Two toothed belts run across a robot's wrist, each between two equal pulleys. One pulley design should serve all four places.

From the pulley's inner end face, outward:

- Shaft: 10 mm, ends at 13 mm, with a round-ended 3 × 3 × 12 key and an M4 thread in its end.
- The inner end bears on a shim ring 13.5 mm across at three places, and on a 22 mm shaft shoulder at the fourth. That shoulder lies 2.5 mm deep in a 22.1 mm hole in the face of a reducer, which stands still.
- Bearing-housing screws stand round three of the shafts. Their heads reach 3.5 mm and come no closer than 25 mm to the axis.
- Belt: HTD 5M, 9 mm wide, from 6 to 15 mm. Ratio 1:1, 24 teeth.
- A separate guide disc, 42 mm across, closes the outer side at 15.5 mm. It has a spigot 14.8 mm wide and 2 mm long, and the shaft's end screw clamps it.
- Peak torque 1.8 N m, speed up to 2,400 rpm, reversing.

Requirement: 1,200 a year.

Reversing torque on a 10 mm shaft makes the key the critical place. At 1.8 N m it carries 1,800 / 5 = 360 N. On the key's 9 mm of straight flank and 1.2 mm of height that is 33 MPa, an easy load for steel C45. The pulley is turned, its 24 grooves are milled and its keyway is broached.

A 20 mm hub, 3.5 mm long, lifts the belt clear of the screw heads. The integral flange is 42 mm across and passes 4 mm inside them. At the fourth place the hub enters the reducer's hole with 1 mm to spare all round, and the flange stays 1 mm off the reducer's face. The grooves run out to the open end at 15.5 mm, so they can be milled from there up to the flange and the belt slipped on from outside before the guide disc closes it.

The outer end has a 15 mm recess, 2.5 mm deep, which centres the disc's spigot. The spigot stops 0.5 mm short of the shaft's end, so the end screw presses on the pulley and draws it firmly against the shim or shoulder.

CAD program (CadQuery, mm):

```python
"""Wrist pulley."""

import math
import cadquery as cq


def tip_d(pitch, teeth):
    """Outside diameter of an HTD pulley (ISO 13050)."""
    return round(pitch * teeth / math.pi - {5: 1.14, 8: 1.37}[pitch], 2)


GROOVE, GROOVE_FLARE = (2.2, 1.6, 0.5), 7  # HTD 5M (ISO 13050): depth, root radius, tip radius; angle of the flanks
pitch, teeth = 5, 24
z0, z1 = 5, 15.5
edge = 0.3
shaft, wide, high, sunk = 10, 3, 3, 1.8
tip = tip_d(pitch, teeth) / 2


def groove_flank():
    """The groove on +x: where its root arc ends, its tip arc begins, the middle of that arc, and where it meets the tip circle."""
    deep, root, round_off = GROOVE
    flare = math.radians(GROOVE_FLARE)
    along = cq.Vector(math.cos(flare), math.sin(flare))
    across = cq.Vector(-math.sin(flare), math.cos(flare))
    centre = cq.Vector(tip - deep + root, 0)
    beside = centre + across * (root + round_off)
    corner = beside + along * (math.sqrt((tip - round_off) ** 2 - beside.dot(across) ** 2) - beside.dot(along))
    middle = corner + (corner.normalized() - across).normalized() * round_off
    points = (centre + across * root, corner - across * round_off, middle, corner.normalized() * tip)
    return [(v.x, v.y) for v in points]


# Flanged body with its stepped bore
wheel = (
    cq.Workplane("XZ")
    .polyline([
        (10 - edge, 0), (10, edge), (10, 3.5),
        (21 - edge, 3.5), (21, 3.5 + edge), (21, z0 - edge), (21 - edge, z0),
        (tip, z0), (tip, z1 - edge), (tip - edge, z1),
        (7.5 + edge, z1), (7.5, z1 - edge), (7.5, 13),
        (5 + edge, 13), (5, 13 - edge), (5, edge), (5 + edge, 0),
    ])
    .close()
    .revolve(360, (0, 0, 0), (0, 1, 0))
)

# Belt grooves
foot, neck, middle, crest = groove_flank()
groove = (
    cq.Workplane("XY", origin=(0, 0, z0))
    .moveTo(*foot)
    .lineTo(*neck)
    .threePointArc(middle, crest)
    .lineTo(crest[0] + 1, crest[1])
    .lineTo(crest[0] + 1, -crest[1])
    .lineTo(crest[0], -crest[1])
    .threePointArc((middle[0], -middle[1]), (neck[0], -neck[1]))
    .lineTo(foot[0], -foot[1])
    .threePointArc((tip - GROOVE[0], 0), foot)
    .close()
    .extrude(z1 - z0)
)
for k in range(teeth):
    wheel = wheel.cut(groove.rotate((0, 0, 0), (0, 0, 1), k * 360 / teeth))

# Keyway
keyway_top = round(shaft / 2 + high - sunk + 0.2, 1)
keyway = cq.Workplane("XY").box(keyway_top, wide, z1, centered=(False, True, False))

result = wheel.cut(keyway)
```
